Between a robot's shoulder and elbow, 390 mm apart, this link carries the elbow drive and hides the wires. Datum: the shoulder axis, along y, with z towards the elbow. The shoulder drive's output spigot, Ø107, spans y = 6 to 19, with sixteen radial M4 threads at y = 12.5, at ±12, 25, 38 and 58° from the x direction, both ways. The elbow drive's spigot, Ø89 about z = 390, spans y = −8 to 5, with twelve M4 threads at y = −1.5, at ±18, 36 and 54°. Each has a 2.5 mm pin at 72° from +x towards +z. A cover band 35 mm wide closes round each joint and over the link's end: bored Ø115 at the shoulder, from y = −16 to 19, and Ø97 at the elbow, from y = −30 to 5. The shoulder hub reaches y = 47, and the elbow drive with its electronics y = 86. The wires arch beyond them, to about y = 82 and y = 100. The link swings ±132° over a Ø118 column that rises to 120 mm below the axis at y = 50 and to 100 mm at y = 0, both in its middle plane; its top falls away to either side. The shoulder gives 204 N m at its peak. We need 400 a year.

Both drives are entered from the −y side, yet their hubs and electronics lie on the +y side. The link therefore starts as a dome over the shoulder hub, swings back to the middle plane as a round belly, and swings out again to a dome over the elbow drive. From the side it is nearly straight. The narrow throat above the first dome is what lets it pass the column at ±132°.

Such a hollow shape has no way out for a steel core, so it is sand cast in A356 on a sand core, with a 4 mm wall. The throat is the weak place, about 66 by 95 mm. As a thin ellipse it has a section modulus near 19 cm³, so 204 N m gives about 11 MPa.

The ends are machined to necks 13 mm long, bored 107 and 89 mm, with countersunk screw holes and a slot for each pin.

CAD program (CadQuery, mm):

```python
"""Upper arm."""

import math

import cadquery as cq

UPPER_ARM = 390
COLUMN_D = 118
ELBOW_D = 100
J2_Y = -16
J3_Y = 5
BAND_W = 35
BAND_T = 1.5
SEAM = 0.3
WALL = 4
NECK_L = 13
NECK_ROOT = 3
NECK_TAPER = 5
NECK_SCREW_Z = 6.5
CLOCK_PIN = 2.5
CLOCK_SLOT = 4.5
PLAY = 0.03
LEAD_IN = 0.4


def upright(*rows):
    """Rows of a link that is symmetric about x = 0: inner y and z, outer y and z, half width, flatness of the inner side."""
    return [(0, yi, zi, 0, yo, zo, half, 0, 0, flat) for yi, zi, yo, zo, half, flat in rows]


UPPER_ARM_START = J2_Y + BAND_W
UPPER_ARM_ROWS = upright(
    (UPPER_ARM_START, 59, UPPER_ARM_START, -59, 59, 0), (24, 59, 41, -59, 59, 0), (31, 59, 86, -59, 59, 0),
    (34, 63, 116, -38, 59, 0.05), (35, 75, 110, 13, 57, 0.2), (29, 93, 85, 67, 52, 0.24), (0, 110, 64, 117, 47, 0.1),
    (-37, 132, 53, 164, 47, 0.05), (-48, 177, 51, 204, 48, 0), (-48, 232, 52, 243, 48, 0), (-42, 265, 57, 272, 49, 0.1),
    (-7, 283, 73, 302, 49, 0.25), (21, 307, 100, 334, 49, 0.25), (21, 329, 123, 375, 50, 0.15),
    (18, 338, 113, 423, 50, 0), (14, 340, 75, 440, 50, 0), (9, 340, 29, 440, 50, 0), (J3_Y, 340, J3_Y, 440, 50, 0))
CLEARANCE = {2: 2.4, 2.5: 2.7, 3: 3.4, 4: 4.5, 5: 5.5}
SUNK_HEAD = 2.24
SCREW_DEPTH = 4.5


def polar(r, angle, z=0):
    return cq.Vector(r * math.cos(math.radians(angle)), r * math.sin(math.radians(angle)), z)


def facing(at, way, x):
    return cq.Location(cq.Plane(origin=at, xDir=x, normal=way))


def radial(d, angle, z):
    return facing(polar(d / 2, angle, z), polar(1, angle), polar(1, angle + 90, 1))


def radial_ring(d, quarter, z):
    """The angles of one quarter, mirrored all round."""
    return [radial(d, angle, z) for angle in sorted({(half + side * a) % 360 for a in quarter for side in (1, -1) for half in (0, 180)})]


class Drive:
    """One size of joint drive."""

    def __init__(self, skin, spigot_d, screw, angles, pin_angle):
        self.neck_d = skin - 2 * (BAND_T + SEAM)
        self.spigot_d = spigot_d
        self.screw = screw
        self.angles = angles
        self.pin_angle = pin_angle


D25 = Drive(skin=COLUMN_D, spigot_d=107, screw=4, angles=(12, 25, 38, 58), pin_angle=72)
D20 = Drive(skin=ELBOW_D, spigot_d=89, screw=4, angles=(18, 36, 54), pin_angle=72)


def blended(rows, u):
    """The row at u (0 to 1) on the cubic B-spline that the rows steer."""
    spans = len(rows) - 3
    knots = [0] * 3 + list(range(spans + 1)) + [spans] * 3
    k = max(0, min(int(u * spans), spans - 1))
    near = list(rows[k:k + 4])
    for level in (1, 2, 3):
        for j in range(3, level - 1, -1):
            share = (u * spans - knots[k + j]) / (knots[k + j + 4 - level] - knots[k + j])
            near[j] = [a + (b - a) * share for a, b in zip(near[j - 1], near[j])]
    return near[3]


def skin_point(rows, u, turn, wall=0):
    """A point of a link's surface, or of the room inside that wall."""
    row = blended(rows, u)
    inner, outer, side = cq.Vector(*row[0:3]), cq.Vector(*row[3:6]), cq.Vector(*row[6:9])
    point = (inner + outer) * 0.5 + (inner - outer) * 0.5 * (math.cos(turn) + row[9] * math.sin(turn) ** 2) + side * math.sin(turn)
    if wall:
        normal = ((skin_point(rows, u + 1e-5, turn) - point) * 1e5).cross((skin_point(rows, u, turn + 1e-5) - point) * 1e5).normalized()
        point += normal * math.copysign(wall, normal.dot((inner + outer) * 0.5 - point))
    return point


def skin_section(rows, u, wall=0):
    """The closed outline of a link's surface at u."""
    def at(turn):
        return skin_point(rows, u, turn, wall)

    quarters = []
    for quarter, steps in enumerate((6, 5, 5, 6)):  # the flattened inner side takes more points
        step = math.pi / 2 / steps
        turns = [quarter * math.pi / 2 + k * step for k in range(steps + 1)]
        ways = [(at(t + 1e-3) - at(t - 1e-3)) * (step / 2e-3) for t in (turns[0], turns[-1])]
        quarters.append(cq.Edge.makeSpline([at(t) for t in turns], tangents=ways,
                                           parameters=[float(k) for k in range(steps + 1)], scale=False))
    return cq.Wire.assembleEdges(quarters)


def skin(rows, wall=0):
    """A link's body, lofted through sections that fan from one joint to the next."""
    count = 5 * (len(rows) - 3)
    return cq.Solid.makeLoft([skin_section(rows, i / count, wall) for i in range(count + 1)])


J2_DRIVEN = facing((0, J2_Y, 0), (0, 1, 0), (1, 0, 0))
J3_HOUSED = facing((0, J3_Y, UPPER_ARM), (0, -1, 0), (1, 0, 0))
TURNED_NECK = cq.Location((0, 0, BAND_W), (1, 0, 0), 180)  # the neck on a drive's output is the housing's neck turned end for end
UPPER_ARM_NECKS = [(D25, J2_DRIVEN * TURNED_NECK), (D20, J3_HOUSED)]


def neck_holes(s, frame):
    d, sink = CLEARANCE[s.screw], SUNK_HEAD * s.screw
    cutter = (
        cq.Workplane("XZ")
        .polyline([(0, 0.5), ((sink + 1) / 2, 0.5), (d / 2, (d - sink) / 2), (d / 2, -SCREW_DEPTH), (0, -SCREW_DEPTH)])
        .close()
        .revolve(360, (0, 0, 0), (0, 1, 0))
        .val()
    )
    places = radial_ring(s.neck_d - 0.6, s.angles, NECK_SCREW_Z)
    return cq.Compound.makeCompound([cutter.moved(frame * place) for place in places])


def clock_slot(s, frame):
    slot = (
        cq.Workplane("XY")
        .workplane(offset=NECK_L - CLOCK_SLOT)
        .polarArray((s.spigot_d + s.neck_d) / 4, s.pin_angle, 360, 1)
        .slot2D(5 + CLOCK_PIN + PLAY, CLOCK_PIN + PLAY)
        .extrude(CLOCK_SLOT)
    )
    return slot.val().moved(frame)


def neck(s, frame):
    inner, outer = s.spigot_d / 2, s.neck_d / 2
    ring = (
        cq.Workplane("XZ")
        .polyline([
            (inner, -NECK_ROOT), (outer, -NECK_ROOT - NECK_TAPER),
            (outer, NECK_L - LEAD_IN), (outer - LEAD_IN, NECK_L),
            (inner + LEAD_IN, NECK_L), (inner, NECK_L - LEAD_IN),
        ])
        .close()
        .revolve(360, (0, 0, 0), (0, 1, 0))
    )
    return ring.val().moved(frame * cq.Location((0, 0, 0), (0, 0, 1), 42))


rows = UPPER_ARM_ROWS
necks = UPPER_ARM_NECKS

shell = cq.Workplane(obj=skin(rows)).cut(cq.Workplane(obj=skin(rows, WALL)))
for s, frame in necks:
    shell = shell.union(cq.Workplane(obj=neck(s, frame)))
for s, frame in necks:
    shell = shell.cut(cq.Workplane(obj=neck_holes(s, frame))).cut(cq.Workplane(obj=clock_slot(s, frame)))

result = shell
```
